Five cables, bonded side by side into a flat band, run through an energy chain. At each end of the chain something must grip the band, so that no pull reaches the moving length.

The band is 29.8 mm wide. Its two thickest leads are 7 mm, two others 6, and an earth wire 3.8; all have soft jackets. It lies on the flat flange of the chain's end bracket, which is 2 mm thick. Under that is a 3 mm shelf with two M3 threads, 39 mm apart, centred on the band. The same screws hold the flange.

Along the band, the flange offers 10.1 mm between the chain's side plates and its outer edge. The grip must not cut or crush a jacket, even when the screws are fully tightened. Annual quantity: 800.

To hold soft jackets without crushing them, the squeeze must be set by the part's shape and not by the fitter's hand. So this is a bridge whose two feet land on the flange.

The opening is 30 mm wide and 6.6 high. When the feet touch, the 7 mm leads are pressed by 0.4 mm, and further tightening adds nothing. The thinner leads aren't squeezed: they rely on the bond within the band, which is the weak point.

It is cut by laser from acetal plate planed to 10 mm, +0/−0.2, which fits the 10.1 mm space. Plate as extruded is up to about 1 mm thicker, and wouldn't. The material is smooth against the jackets and needs no mould. But the laser leaves square edges, which at the opening's roof would press 0.4 mm into the 7 mm leads and could cut them. So a 90° cutter then chamfers the roof's edges by 0.5 mm on both faces: the mouth is 7.1 mm high and clears the leads, and the edges left inside are blunt, at 135°. The cutter may stop 1 mm short of the opening's corners, where only thinner leads lie. The outline is 47 × 11 mm, with 4.4 mm of bridge over the band. Two 3.4 mm holes, 39 apart, are drilled down through the feet in a jig. M3 × 16 screws pass 11 mm of saddle and 2 of flange, and fill the 3 mm thread.

The model, in CadQuery:

```python
"""Band saddle."""

import cadquery as cq

CLEARANCE = {2.5: 2.9, 3: 3.4, 4: 4.5, 5: 5.5, 6: 6.6}
SADDLE = {"wide": 10, "high": 11, "squeeze": 0.4, "screw": 3, "edge": 4, "chamfer": 0.5}
LEAD = {"power": 7, "encoder": 6, "earth": 3.8}
BAND_THICK = LEAD["power"]
X_CHAIN = {"band": ("earth", "Y power", "Y encoder", "Z power", "Z encoder"), "screw_y": (11, 50)}


def make_band_saddle(c):
    """Stands on the flange of a chain's end and squeezes the band, so that no pull reaches the leads in the chain.

    x runs along the band, and z up from the flange. The band's middle isn't at y = 0 but at lane, here 30.5.
    """
    lane = sum(c["screw_y"]) / 2
    band_wide = sum(LEAD[name.split()[-1]] for name in c["band"])
    saddle_long = c["screw_y"][1] - c["screw_y"][0] + 2 * SADDLE["edge"]
    roof = BAND_THICK - SADDLE["squeeze"]

    middle = cq.Workplane("XY", origin=(0, lane, 0))
    channel = middle.box(SADDLE["wide"], band_wide + 0.2, roof, centered=(True, True, False))
    # chamfers the roof's edges, which would cut the leads
    chamfers = (
        cq.Workplane("XZ", origin=(0, lane, roof))
        .pushPoints([(-SADDLE["wide"] / 2, 0), (SADDLE["wide"] / 2, 0)])
        .polygon(4, 2 * SADDLE["chamfer"])
        .extrude((band_wide + 0.2) / 2, both=True)
    )
    return (
        middle.box(SADDLE["wide"], saddle_long, SADDLE["high"], centered=(True, True, False))
        .cut(channel)
        .cut(chamfers)
        .faces(">Z")
        .workplane(origin=(0, 0, 0))
        .pushPoints([(0, y) for y in c["screw_y"]])
        .hole(CLEARANCE[SADDLE["screw"]])
    )


result = make_band_saddle(X_CHAIN)
```
